The seat of a ride-on scrubber tips forward on two hinges to open the battery bay. The hinges' fixed halves are screwed to a moulded plastic ledge and need a firm, level base.

- The hinge line runs across the machine. The fixed halves lie ahead of it, centred 170 mm to left and right.
- Each has two M5 × 16 screws, 20 mm ahead of the hinge line and 22 mm apart. Its leaf is 3 mm thick, and the inserts in the ledge are ready for 9 mm of screw.
- The moving halves sit on the seat's steel plate, which is 4 mm thick, rests on the same ledge and begins 2 mm behind the hinge line.
- The ledge is flat to 27 mm ahead of the hinge line, where an edge rounded with 8 mm begins, and is 512 mm wide.
- Seat and plate weigh about 16 kg and lean on the hinges' stops when open.
- 300 pieces a year.

Both halves of a hinge must lie at one height, and the moving half sits on 4 mm of steel. The base is therefore 4 mm thick too. It is laser cut from S235 and powder coated, with no folds.

That thickness also suits the screws: 16 mm less the 3 mm leaf and the 4 mm strip leaves the 9 mm that the inserts take.

One strip, 500 mm long, serves both hinges. It spreads the pressure of the hinges' leaves further along the plastic ledge than two small pads would, and is one piece to lay in place instead of two. It does not spread the pull of the screws, which goes straight into the four inserts. Nor does it line up the hinges: the inserts set their places.

It is 28 mm wide, from 2 to 30 mm ahead of the hinge line. That leaves a 4 mm gap to the seat plate. The front 3 mm or so lie over the ledge's rounded edge, well clear of the screws. The four holes are 5.5 mm, so the strip can be shifted a little before the screws are tightened.

CAD program (CadQuery, mm):

```python
"""Hinge strip. x runs toward the machine's tail, with the hinge line at x = 577; the strip is drawn with its underside, which lies on the ledge, at z = 0."""

import cadquery as cq

SIDES = (-1, 1)  # the driver's left and right

HOUSING_FRONT = 540
HINGE_HOLES = (20, 11)
SEAT_HINGE_X = 577
SEAT_PLATE_T = 4
SEAT_HINGE_Y = 170

# The screw places of the fixed leaves
leaf = [
    (SEAT_HINGE_X - HINGE_HOLES[0], s * SEAT_HINGE_Y + v)
    for s in SIDES
    for v in (-HINGE_HOLES[1], HINGE_HOLES[1])
]

front, back = HOUSING_FRONT + 7, SEAT_HINGE_X - 2

result = (
    cq.Workplane("XY", origin=(front, 0, 0))
    .box(back - front, 500, SEAT_PLATE_T, centered=(False, True, False))
    .edges("|Z")
    .fillet(3)
    .faces(">Z")
    .workplane(origin=(0, 0, 0))
    .pushPoints(leaf)
    .hole(5.5)
)
```
